- Holds a condensate trap on a drain spigot. The owner pulls it out by hand to clean the trap.
- Datum: spigot axis, and the top of the trap's cup; depths go downward.
- Spigot: about 19.4 mm across, with a groove of 17.2 mm diameter from 2 to 5.5 mm down.
- Cup: its top wall is 2 mm thick. One side is flat, 19.5 mm from the axis and 24 mm wide, with a slot 23.4 mm wide from 2 to 5.4 mm down. A rim juts out below 43 mm.
- Inside the cup, a tube's mouth begins 7 mm down.
- Load: trap and water, under 0.2 kg; allow 50 N for a tug on the hose.
- Always damp; must not fall out by itself.
- 3,000 a year.

The piece must snap on, hold and come off by hand for years, in the wet. Acetal suits that: it is springy, slides well and takes up little water. It is one moulding, a fork with a finger plate.

The fork is 3.2 mm thick, for 0.3 mm of play in the groove, and 23 mm wide, to pass the slot. Its bore is 17.4 mm, so it sits free on the 17.2 mm groove, and about 1 mm of the spigot's shoulder bears on it round the bore, except at the open throat.

The throat narrows to 16.2 mm, so each prong springs out 0.5 mm as it passes the groove. An even prong 2.8 mm wide and about 12 mm long would strain by 1.5 × 2.8 × 0.5 / 12² = 1.5%. These are 2.8 mm wide only beside the middle of the bore and thicken toward the root, so the bending gathers in the thin part, and the strain there is about 2%. Acetal bears that in a snap that is worked a few times a year. A flared mouth guides it on.

The finger plate lies on the cup's flat. At 30 mm it overhangs the flat by about 3 mm on each side, for a grip, and it ends 1.5 mm above the rim.

CAD program (CadQuery, mm):

```python
"""Locking piece."""

import cadquery as cq

WALL = 2
CUP_FLAT = 19.5
GROOVE = 17.2
FORK = 3.2

top = cq.Workplane("XY", origin=(0, 0, -WALL))

plate = top.center(-CUP_FLAT - 1.7, 0).rect(3.4, 30).extrude(-39.5, taper=0.7)

# the fork snaps round the spigot's groove
groove = top.circle(GROOVE / 2 + 0.1).extrude(-FORK)
mouth = (
    top.polyline([(0, -8.1), (4, -8.1), (10, -9.5), (10, 9.5), (4, 8.1), (0, 8.1)])
    .close()
    .extrude(-FORK)
)
fork = (
    top.center(-CUP_FLAT - 1 + 30 / 2, 0)
    .rect(30, 23)
    .extrude(-FORK)
    .cut(groove)
    .cut(mouth)
)

result = plate.union(fork)
```
